- Holds the brake caliper on each steering knuckle of a tow tractor and turns with it.
- Datum: where wheel axis and kingpin axis cross. Sizes run forward, up, and outboard.
- The knuckle is a block of tempered 42CrMo4. Its front face is 40 mm forward, 80 mm high, and spans 35 mm inboard to 34 mm outboard. Straight ahead of the datum, that face has an M10 thread for the set screw that locks the kingpin.
- The caliper's mounting face is 30 mm outboard. It has two M12 threads 88 mm forward, 28 mm above and below the axis.
- The disc's middle is 56 mm outboard, and the pads act at 85 mm radius.
- Worst case is a locked wheel: 12.5 kN on the tyre, grip 0.7 and 290 mm radius give 2.5 kNm, so about 30 kN up or down at the pads.
- Wet, salted roads. 300 a year.

The pads pull 45 mm ahead of the knuckle's face, and 36 mm outboard of the plate's middle. So the root is both bent and twisted.

A 20 mm plate, 68 mm high at the root, sees 1.35 kNm / 15,400 mm³ = 88 MPa of bending. The twist of 1.08 kNm adds about 144 MPa of shear. With the direct shear that comes to roughly 300 MPa combined, against a yield of about 345 for S355 of this thickness. The margin is thin, so the joint needs a full-depth weld, with the knuckle preheated, and a brake test. After welding, the knuckle must be stress-relieved, 30 to 50 °C below its tempering temperature, or the hardened zone beside the weld can crack.

On a square root edge, a weld would reach some 3 mm in from each face and leave about 14 of the 20 mm unjoined. So that edge has a 45° bevel from each face, 9 mm deep, which leaves a 2 mm nose; the root is ground out before the second side is welded. The set screw's thread starts 5 mm inboard of the plate, so it is plugged and the weld kept off it.

The plate widens to 90 mm at the front, which leaves metal round the two 13.5 mm holes at ±28. Its outboard face lies at 30 mm, where the caliper seats. The outline is the same above and below the axis, so one laser-cut piece serves both wheels.

The model, in build123d:

```python
"""Front caliper plate: x forward, y up, z outboard from the caliper's seat, which lies 30 mm outboard of the brief's datum."""

from build123d import *

SIDES = (-1, 1)  # the two sides of an axis
CUT = Mode.SUBTRACT
KNUCKLE = (80, -35, 34)


def grid(a, b, z=0):
    return [Pos(i * a / 2, j * b / 2, z) for i in (SIDES if a else (0,)) for j in (SIDES if b else (0,))]


def within(frames, seats):
    return [frame * seat for frame in frames for seat in seats]


def mirrored(half):
    """An outline from the half that lies on the plus side of its first axis."""
    return [*half, *[(u, -v, *mark) for u, v, *mark in reversed(half) if v]]


def prism(plane, points, depth, r=0, mode=Mode.ADD):
    with BuildSketch(plane) as sketch:
        Polygon(*points, align=None)
        if r:
            fillet(sketch.vertices(), r)
    extrude(sketch.sketch, depth, dir=plane.z_dir, mode=mode)


def pegs(seats, d, z0, z1, mode=Mode.ADD):
    with Locations(*[seat * Pos(0, 0, (z0 + z1) / 2) for seat in seats]):
        Cylinder(d / 2, abs(z1 - z0), mode=mode)


def holes(seats, d, depth):
    """Holes under the seats of screws, down to depth."""
    pegs(seats, d, 0, -depth, CUT)


CALIPER_PLATE = 20
FRONT_CALIPER = (30, 88)
BLOCK_HOLES = grid(0, 56)
WELD_BEVEL = 9  # from each face of the root edge, at 45 degrees: a nose of 2 is left for the full-depth weld

with BuildPart() as part:
    prism(Plane.XY, mirrored([(KNUCKLE[0] / 2, 34), (FRONT_CALIPER[1] - 15, 45), (FRONT_CALIPER[1] + 18, 45)]), -CALIPER_PLATE)
    holes(within([Pos(FRONT_CALIPER[1], 0)], BLOCK_HOLES), 13.5, CALIPER_PLATE)
    chamfer(part.edges().filter_by(Axis.Y).group_by(Axis.X)[0], WELD_BEVEL)

result = part.part
```
